The electronics of an outdoor robot sit in a plastic tub, and this part closes it. Datum: ground under the axle; x forward, y left, z up, mm.
- Tub outline: (100, ±80), (70, ±114), (−158, ±114), (−199, ±84), corners of 12. The rim's top is at z = 192; its wall lies 0.6 to 3.2 inside that outline.
- Eight screw columns end at z = 194.8, for 3.5 mm screws: (108, ±62), (−11, ±122), (−130, ±122), (−207, ±58).
- Seal: a soft sponge ring, 4 × 4 in section, laid on the rim.
- A dome inside the tub, radius 41.4 about (−2, 0), reaches z = 190.4.
- A cable grommet for an 18 mm hole at (−76, 8), and a vent for a 16 mm hole at (−177, 40). Both grip a 3 mm wall.
- Must keep out splashes and drips for years, and be reopened for service. Yearly need: 20,000.

The columns stand 2.8 mm above the rim, so the lid rests on them and not on the sponge. The 4 mm ring is then always squeezed by 30%, however hard the screws are driven.

PP is enough, since the sponge presses only lightly. The plate is 2.4 mm thick, moulded in one piece with two lips that point down. The ring lies between them, so it can't creep off the rim. The inner lip fits 0.3 mm inside the wall and centres the lid; both reach 2 mm below the rim's top.

The plate must not bow between screws, which are up to 133 mm apart. Along its edge the two lips, 4.8 mm deep, stiffen it. Across its width three ribs do, 4.5 mm high, at x = −135, −60 and 55. The last two pass on either side of the dome, which they would otherwise touch.

Round both holes the wall is thickened to the 3 mm that grommet and vent need.

The model, in CadQuery:

```python
"""Lid."""

from math import radians, sqrt, tan
import cadquery as cq

WALL = 3.0  # of the large mouldings
THIN = 2.4  # of the small ones
RIB = 1.6
SIDES = (-1, 1)  # right, left
CLEAR = {2.9: 3.2, 3.5: 3.9, 4.2: 4.6}
TUB_PLAN, TUB_CORNER = [(100, 80), (70, 114), (-158, 114), (-199, 84)], 12  # left half
FLOOR_Z = 122
RIM_Z = 192
TUB_WALL = 3.8  # at the floor; it thins with the draft
LID_SCREWS, COLUMN_OUT = [(108, 62), (-11, 122), (-130, 122), (-207, 58)], 8
LID_Z = RIM_Z + 2.8
LID_GROMMET, LID_HOLE = (-76, 8), 18
LID_VENT, VENT_HOLE = (-177, 40), 16  # lets out the sound of a buzzer in the tub


def slope(angle):
    return tan(radians(angle))


def both(points):
    """Points of the left side, with their mirror images."""
    return [(x, side * y) for x, y in points for side in SIDES]


def outline(half):
    """A closed outline from its left half."""
    return [*half, *((x, -y) for x, y in reversed(half) if y)]


def tub_plan(grow, z):
    """The tub's rounded outline at height z, ready to extrude."""
    return (
        cq.Workplane("XY", origin=(0, 0, z))
        .polyline(outline(TUB_PLAN))
        .close()
        .offset2D(-TUB_CORNER)
        .offset2D(TUB_CORNER + grow)
    )


def to_wall(x, y, reach):
    """A point that far from a lid screw toward the tub's wall."""
    return (x, y - reach * (y > 0) + reach * (y < 0)) if abs(y) > TUB_PLAN[1][1] else (x - reach * (x > 0) + reach * (x < 0), y)


TUB_TOP = (RIM_Z - FLOOR_Z) * slope(0.5)  # what each face of the wall has lost at the rim
RIM_OUT, RIM_IN = -TUB_TOP, -TUB_WALL + TUB_TOP  # the faces of the tub's rim, from its plan


def tub_ring(inner, outer, z0, z1, draft):
    """A lip that hangs from z0 down to z1 and thins on both faces."""
    height = z0 - z1
    core = tub_plan(inner + height * slope(draft), z1).extrude(height, taper=draft)
    return tub_plan(outer, z0).extrude(-height, taper=draft).cut(core)


def screw_ear(x, y, r=4.5, root=6):
    """A tapering ear round a lid screw, with its wide end toward the wall."""
    wall_x, wall_y = to_wall(x, y, COLUMN_OUT)
    plane = cq.Plane(origin=(x, y, LID_Z), xDir=(x - wall_x, y - wall_y, 0), normal=(0, 0, 1))
    # Direction from each centre to where the straight flank touches its arc
    nx = (root - r) / COLUMN_OUT
    ny = sqrt(1 - nx**2)
    return (
        cq.Workplane(plane)
        .moveTo(r * nx, -r * ny)
        .threePointArc((r, 0), (r * nx, r * ny))
        .lineTo(-COLUMN_OUT + root * nx, root * ny)
        .threePointArc((-COLUMN_OUT - root, 0), (-COLUMN_OUT + root * nx, -root * ny))
        .close()
        .extrude(THIN)
    )


def make_lid():
    holes = [(LID_GROMMET, LID_HOLE), (LID_VENT, VENT_HOLE)]
    lid = tub_plan(RIM_OUT + 3.4, LID_Z).extrude(THIN)
    for x, y in both(LID_SCREWS):
        lid = lid.union(screw_ear(x, y))
    for at, d in holes:
        lid = lid.union(cq.Workplane("XY", origin=(*at, LID_Z)).circle(d / 2 + 3).extrude(WALL))

    # The gasket lies between two lips
    lid = lid.union(tub_ring(RIM_OUT + 1.6, RIM_OUT + 3.4, LID_Z, RIM_Z - 2, 0.5))
    lid = lid.union(tub_ring(RIM_IN - 2.1, RIM_IN - 0.3, LID_Z, RIM_Z - 2, 0.5))

    for x in (-135, -60, 55):
        lid = lid.union(cq.Workplane("XY", origin=(x, 0, LID_Z)).rect(RIB, 2 * 108).extrude(-4.5, taper=0.5))

    top = cq.Workplane("XY", origin=(0, 0, LID_Z + WALL))
    lid = lid.copyWorkplane(top).pushPoints(both(LID_SCREWS)).hole(CLEAR[3.5])
    for at, d in holes:
        lid = lid.copyWorkplane(top).pushPoints([at]).hole(d)
    return lid


result = make_lid()
```
